This is the fixed axle on which a track wheel turns, and we use 50 a year. Measure from the wheel's middle.

Two ball bearings, bore 20 mm and 12 mm wide, have their inner faces at ±40 mm; their inner rings are 27 mm outside. Between them the wheel's bore is 36 mm. Outside each bearing a loose sleeve, bore 20.1 mm and 33 mm long, fills the space to a side plate, whose inner face is at ±85 mm.

An M10 screw comes through each plate and reaches at most 19 mm past that face. Tightening it must clamp sleeve and inner ring so that neither creeps.

If the machine rides on one stone, a single wheel takes 3.2 kN. Seals keep mud off the bearings.

Clamping decides the length. The axle is 169 mm long, so each end stops 0.5 mm short of its side plate. The screw then pulls the plate onto the sleeve, the sleeve onto the inner ring, and the ring onto a shoulder. A full-length axle could meet the plates first and leave the rings loose.

The shoulder is the 25 mm middle, 80 mm long. It stays inside the 27 mm inner ring, so it can't touch the seal or the outer ring. Both ends are turned to 20 mm from bright C45 bar, chamfered 1 mm, and tapped M10 to 28 mm, deeper than the screws reach.

Each end carries 1,600 N. From the plate at 85 mm to the bearing's middle at 46 mm that bends the axle by 62 N m. A solid 20 mm section has 785 mm³, so the stress is 79 MPa, low for C45. Zinc plating keeps rust off, but a coat of 8 µm adds 0.016 mm to the diameter, and a bearing's bore may be as small as 19.990 mm. Ends turned to a full 20 mm would then jam in the inner rings before these reach the shoulder. So the model's 20 mm is nominal: turn the ends smaller, to measure 19.980 to 19.993 mm (g6) once plated.

The model, in OpenSCAD:

```openscad
// Axle.

$fn = 96;
eps = 0.01;

ROLLER_HALF = 60;
CHEEK_IN = 85;
BEARING_6004 = [20, 27, 42, 12];
WHEEL_SEAL = [26, 42, 7];  // DIN 3760; a millimetre of grease lies between it and the bearing
BEARING_FOOT = ROLLER_HALF - WHEEL_SEAL[2] - 1 - BEARING_6004[3];
AXLE_HALF = CHEEK_IN - 0.5;  // it ends short of the cheeks, so that its screws clamp the sleeves and the inner rings

r = BEARING_6004[0] / 2;
half = [
    [0, AXLE_HALF],
    [r - 1, AXLE_HALF],
    [r, AXLE_HALF - 1],
    [r, BEARING_FOOT],
    [12.5, BEARING_FOOT]
];

module axle() {
    difference() {
        rotate_extrude()
            polygon(concat(half, [for (i = [len(half) - 1 : -1 : 0]) [half[i][0], -half[i][1]]]));
        for (side = [0, 1])
            mirror([0, 0, side])
                translate([0, 0, AXLE_HALF - 28])
                    cylinder(d = 10, h = 28 + eps);
    }
}

axle();
```
